The tail fins of a small survey aircraft have thin plastic skins that would buckle between their ribs. We need a filler for the outer part of a fin, made so that it can be fitted around a spar that is already in place. 

- Datum: front face of the rear web, at the inner rib.
- The space runs 460 mm outward. It is 133 mm from web to front limit at the inner end and about 31 mm at the outer end. The web itself ends 387 mm out; from there the rear limit runs on in the same line.
- From middle plane to either skin it is about 8.5 mm at its thickest inboard and 2.8 mm outboard, following the fin's curved section.
- A 10 mm round spar lies on the middle plane, 86 mm ahead of the datum. It ends 190 mm out.
- Air load on the whole fin: about 40 N.
- Lowest possible mass; 80 fins a year.

The filler only has to hold the skins in shape, so stiffness for its weight matters most. Rigid foam sheet does that, and routing gives the curved face without a mould.

Splitting the filler on the middle plane gives each half a flat back to lie on. The router first cuts the spar's groove into that back, then the piece is turned over for the outer face. Two halves close round the spar from above and below, which one solid block could not do.

The groove is 10.1 mm across, so the spar beds in glue with 0.05 mm all round. It ends in a quarter ball over the spar's tip, the shape that a ball-nosed cutter leaves. There only 0.5 mm of foam is left over the groove (5.57 less 5.05 mm), which would tear if the outer face were routed over the hollow. A 10 mm rod, sunk to half its thickness in the router's table, must fill the groove during that cut. The outer face lies 0.15 mm inside the skin for the glue line. The same 0.15 mm separates the core from web and inner rib.

The part in CadQuery (millimetres):

```python
"""Left fin core."""

import math
import cadquery as cq

BOND = 0.15  # glue line
PLY, WEB = 3, 2
SKIN = 0.8
TRAILING_HALF = 0.9
INSIDE = SKIN + BOND
FIN_SPAN, FIN_AXIS = 790, -642
FIN_LEAD, FIN_TRAIL = (172, 1.6, 0.45), (83, 1.8, 0.36)
FIN_FACE = ((0, 0), (0, 0.8), (0.18, 1.35), (0.55, 1), (1, 0))  # control points, in chords and half thicknesses
FIN_HALF = (13.5, 3.2)  # half thickness at root and tip
FIN_CAP = 765
NOSE_FREE = 12
FIN_SPAR_X, FIN_SPAR_D, FIN_SPAR = -546, 10, (12, 483)
HINGE_X, HINGE_WEB = -645, 11
FIN_OUTER_RIB = 290
FIN_CORE = (FIN_OUTER_RIB + PLY + BOND, FIN_CAP - 12)  # the foam's two ends along the fin; the brief's inner rib is called the fin's outer rib here
PULL = ((1, 0), (1, 1.45), (0.22, 0.76), (0, 1.1), (0, 1))  # how an inset moves each control point


def steps(a, b, count):
    return [a + (b - a) * k / (count - 1) for k in range(count)]


def bezier(poles, t):
    while len(poles) > 1:
        poles = [(a[0] + (b[0] - a[0]) * t, a[1] + (b[1] - a[1]) * t) for a, b in zip(poles, poles[1:])]
    return poles[0]


def edges(s):
    """x of the leading and the trailing edge."""
    def reach(root, p, q):
        return root * (1 - (s / FIN_SPAN) ** p) ** q

    return FIN_AXIS + reach(*FIN_LEAD), FIN_AXIS - reach(*FIN_TRAIL)


def poles(s, inset):
    front, rear = edges(s)
    chord = front - rear
    depth = (FIN_HALF[0] + (FIN_HALF[1] - FIN_HALF[0]) * s / FIN_SPAN) * min(1, chord / 60)
    return [
        (front - u * chord - inset * a, v * depth + TRAILING_HALF * (u == 1) - inset * b)
        for (u, v), (a, b) in zip(FIN_FACE, PULL)
    ]


def height(x, s, inset):
    curve = poles(s, inset)
    low, high = 0.0, 1.25
    for _ in range(40):
        t = (low + high) / 2
        low, high = (t, high) if bezier(curve, t)[0] >= x else (low, t)
    return bezier(curve, (low + high) / 2)[1]


def stations(s0, s1, count):
    """Sections crowd toward the tip."""
    return [FIN_SPAN * math.sin(a) for a in steps(math.asin(s0 / FIN_SPAN), math.asin(s1 / FIN_SPAN), count)]


def section(s, points=11):
    """The room between the skins, from the hinge web to the nose."""
    xs = steps(HINGE_X + HINGE_WEB + WEB + BOND, edges(s)[0] - NOSE_FREE, points)
    top = [(x, height(x, s, INSIDE)) for x in xs]
    bottom = [(x, -z) for x, z in reversed(top)]
    parameters = list(range(points))
    return (
        cq.Workplane("XZ", origin=(0, s, 0))
        .spline(top, parameters=parameters)
        .lineTo(*bottom[0])
        .spline(bottom, parameters=parameters)
        .close()
        .val()
    )


def make_fin_core():
    """Half of a fin's foam core, which keeps both skins from buckling; the spar is bedded in its groove. Each fin has one of either hand.
    x points forward, y outward along the fin and z from the middle plane to the skin. The brief's datum is at x = -632, y = 293, z = 0"""
    seat, end = FIN_SPAR_D + 0.1, FIN_SPAR[1]
    r = seat / 2
    upper_half = cq.Workplane("XY", origin=(-560, 520, 0)).box(300, 600, 50, centered=(True, True, False))
    groove = (
        cq.Workplane("YZ", origin=(FIN_SPAR_X, 0, 0))
        .moveTo(0, 0)
        .lineTo(0, -r)
        .lineTo(end, -r)
        .threePointArc((end + r * math.sqrt(0.5), -r * math.sqrt(0.5)), (end + r, 0))
        .close()
        .revolve(360, (0, 0, 0), (1, 0, 0))
    )
    core = cq.Solid.makeLoft([section(s) for s in stations(*FIN_CORE, 15)])
    return cq.Workplane(obj=core).intersect(upper_half).cut(groove)


result = make_fin_core()
```
